A carton clamp has a jaw plate that hangs below a steel sleeve. This post joins the two.

Heights are measured down from the sleeve's flat underside.
- Sleeve: 73 mm wide, 6 mm wall, 130 long, weldable structural steel. The post stands at its outer end.
- Jaw plate: 160 wide, 6 thick, from 6 to 246 mm down. The post backs it along its middle.
- Grip: up to 1.8 kN, square to the plate, at 126 mm down. It comes on and off with every carton, over two shifts.
- Nothing may hang lower than the plate, which goes down beside the carton to the pallet.
- The post takes room from the next carton: at most 50 mm deep behind the plate.
- Hands come near it when the jaw is moved.
- 25 a year.

The grip bends the post hardest at the sleeve: 1.8 kN × 126 mm = 227 N m. A flat bar would take that but would twist when a carton pushes off centre. A closed tube resists both.

It is stock S355 rectangular tube, 60 × 40 × 5, sawn to length. The 40 mm side lies in the direction of the grip, which keeps within the 50 mm allowed. With its rounded corners the section modulus is about 9,200 mm³, so the stress at the top is about 25 MPa, low enough for a weld loaded with every carton. The 60 mm side gives the jaw plate a broad back.

A 44 mm side would bring the stress down to about 20 MPa, but 44 × 60 is not a stock size, and 25 posts a year don't pay for a special rolling. The post is welded on 4 mm in from the sleeve's end, which puts the plate's back in its place, 44 mm from that end.

The length is 220 mm. It ends 26 mm above the plate's lower edge, so only the thin plate and its rubber go down to the pallet. Tumbling rounds the sawn edges for the hands.

CAD program (FreeCAD, mm):

```python
"""Fixed post: stands on its foot at z = 0, and meets the sleeve's underside at z = 220.

POST_FOOT and FIXED_POST_TOP are heights from the middle of the beam inside the sleeve, 36 mm above that underside.
"""

import FreeCAD as App
import Part
from FreeCAD import Vector

CLAMP_BEAM = (60, 60, 3, 6)
SLEEVE = (73, 73, 6, 8)
POST = (40, 60, 5, 10)  # stock tube 60 x 40 x 5; it stands 4 in from the sleeve's end
POST_FOOT = -256


def rounded_rectangle(w, h, corner):
    x, y = w / 2 - corner, h / 2 - corner
    centres = [(x, y), (-x, y), (-x, -y), (x, -y)]
    arcs = [
        Part.makeCircle(corner, Vector(cx, cy, 0), Vector(0, 0, 1), 90 * i, 90 * (i + 1))
        for i, (cx, cy) in enumerate(centres)
    ]
    edges = []
    for i, arc in enumerate(arcs):
        start = arc.Vertexes[-1].Point
        end = arcs[(i + 1) % 4].Vertexes[0].Point
        edges += [arc, Part.makeLine(start, end)]
    return Part.Face(Part.Wire(edges))


def tube_section(size):
    w, h, wall, corner = size
    outer = rounded_rectangle(w, h, corner)
    inner = rounded_rectangle(w - 2 * wall, h - 2 * wall, corner - wall)
    return outer.cut(inner).Faces[0]


def make_post(top):
    return tube_section(POST).extrude(Vector(0, 0, top - POST_FOOT))


SLEEVE_LIFT = (SLEEVE[1] - 2 * SLEEVE[2] - CLAMP_BEAM[1]) / 2
FIXED_POST_TOP = SLEEVE_LIFT - SLEEVE[1] / 2


def make_fixed_post():
    return make_post(FIXED_POST_TOP)


result = make_fixed_post()
Part.show(result)
```
